- Carries a motor's power receptacle and leads four wires to it, sealed to IP67 and earthed; 30,000 a year.
- Datum: the receptacle's axis on the sole plane; y to the rear.
- Bracket below, y = -4.8 to 22.5: bare metal lands at x = ±18 to ±29, M4 threads 7.1 deep at x = ±23.5, y = 0.7 and 15.2. Between the lands a gasket 34 wide surrounds a window 18 × 15, centred at y = 6.7.
- Ahead of the bracket the motor's body lies 2.3 below the sole.
- Receptacle: seat 23.7 above the sole, flange 35 square, M3 screws 27 apart in a square, O-ring 29 × 1.5. Its tail is 26.6 across and 5 deep, with solder cups 5 deeper.
- Wires of 2.4, soldered above the pedestal, with 20 mm of slack to stow.

The receptacle's axis lies near the front of the bracket, so over a third of the tower hangs over the motor's body. It therefore needs a floor of its own, 3 mm thick, open only above the window. That shape suits an A380 die casting with its sole and top milled flat.

The tower is 38 square at the sole and drafts to just over the 35 flange. Its 28 mm bore takes the receptacle's tail and the slack wire. A recess 1.15 deep squeezes the O-ring by 0.35, and the flange still meets bare metal outside it, which earths the shell.

The M3 threads lie outside the O-ring. They are 6 deep and cored from below, with about 3 mm of wall to the bore, so they do not open into the sealed room. The 6 mm foot stands on the lands, so the screws clamp metal to metal and the gasket only seals.

The part in CadQuery (millimetres):

```python
"""Pedestal."""

import math
import cadquery as cq

SQUARE = 130
HALF = SQUARE / 2
STOCK = 0.6  # on die-cast faces that are machined
CLEARANCE = {2.5: 2.7, 3: 3.4, 4: 4.5, 5: 5.5}
GROOVE_DEPTH = 1.15
WINDOW_W = 18
WINDOW_L = 15
WINDOW_R = 5.5
WINDOW_Z = 108.5
POWER_Z = 101.8
POWER_TOP = 112.5
FOOT_W, FOOT_FROM_Z, FOOT_TO_Z, FOOT_H = 58, 97.3, 123.8, 6
FOOT_SCREW_X, FOOT_SCREW_Z = 23.5, (102.5, 117)
LAND_H = 2.3
TOWER_W, TOWER_DRAFT, TOWER_R = 38, 2.5, 2
TOWER_BORE, TOWER_FLOOR, TOWER_POCKET_H, TOWER_TAP, TOWER_CORE_D = 28, 3, 9, 6, 6
SHELL_RING_SEAT = 32.2
SHELL_H = 19
SHELL_FLANGE_T = 2.5
SHELL_HOLES = 27
PEDESTAL_Y = HALF + LAND_H
SHELL_Y = POWER_TOP - SHELL_H - SHELL_FLANGE_T
PEDESTAL_H = SHELL_Y - PEDESTAL_Y


def slope(length, angle):
    return length * math.tan(math.radians(angle))


def drafted(z, sketch, height, angle, edge=0):
    """A wall, rib or pocket that narrows away from its plane, with its far edges rounded."""
    lump = cq.Workplane("XY", origin=(0, 0, z)).placeSketch(sketch).extrude(height, taper=angle)
    if edge:
        lump = lump.faces(">Z").edges().fillet(edge)
    return lump


def boss(d, height, angle, edge):
    """A round boss or core pin that narrows away from its plane."""
    cone = cq.Solid.makeCone(d / 2, d / 2 - slope(height, angle), height)
    return cq.Workplane(obj=cone).faces(">Z").edges().fillet(edge)


def slab(w, h, r, at=(0, 0)):
    return cq.Sketch().rect(w, h).vertices().fillet(r).moved(cq.Location(cq.Vector(*at, 0)))


FOOT_L, FOOT_MID = FOOT_TO_Z - FOOT_FROM_Z, (FOOT_FROM_Z + FOOT_TO_Z) / 2 - POWER_Z
FOOT_HOLES = [(s * FOOT_SCREW_X, z - POWER_Z) for s in (1, -1) for z in FOOT_SCREW_Z]
WINDOW_MID = WINDOW_Z - POWER_Z


def pedestal_cores():
    """From below: over the bracket's window, and under the receptacle's screws"""
    cores = drafted(-STOCK, slab(WINDOW_W, WINDOW_L, WINDOW_R, (0, WINDOW_MID)), TOWER_POCKET_H + STOCK, 4, 1)
    pin = boss(TOWER_CORE_D, PEDESTAL_H - TOWER_TAP + STOCK, 2.3, 0.6)
    for x in (-SHELL_HOLES / 2, SHELL_HOLES / 2):
        for y in (-SHELL_HOLES / 2, SHELL_HOLES / 2):
            cores = cores.union(pin.translate((x, y, -STOCK)))
    return cores


def pedestal_casting():
    """Parted at its sole."""
    top = PEDESTAL_H + STOCK
    foot = drafted(-STOCK, slab(FOOT_W, FOOT_L, 2, (0, FOOT_MID)), FOOT_H + STOCK, 2, 0.5)
    tower = drafted(-STOCK, slab(TOWER_W, TOWER_W, TOWER_R), top + STOCK, TOWER_DRAFT)
    bore = (
        boss(TOWER_BORE, top - TOWER_FLOOR, 2.1, 1.5)
        .rotate((0, 0, 0), (1, 0, 0), 180)
        .translate((0, 0, top))
    )
    return foot.union(tower).cut(bore).cut(pedestal_cores())


pedestal = (
    pedestal_casting()
    .intersect(cq.Workplane("XY").box(SQUARE, SQUARE, PEDESTAL_H, centered=(True, True, False)))
    .copyWorkplane(cq.Workplane("XY"))
    .pushPoints(FOOT_HOLES)
    .circle(CLEARANCE[4] / 2)
    .cutBlind(FOOT_H)
    .copyWorkplane(cq.Workplane("XY", origin=(0, 0, PEDESTAL_H)))
    .rarray(SHELL_HOLES, SHELL_HOLES, 2, 2)
    .circle(3 / 2)
    .cutBlind(-TOWER_TAP)
    .copyWorkplane(cq.Workplane("XY", origin=(0, 0, PEDESTAL_H)))
    .circle(SHELL_RING_SEAT / 2)
    .cutBlind(-GROOVE_DEPTH)
)

result = pedestal
```
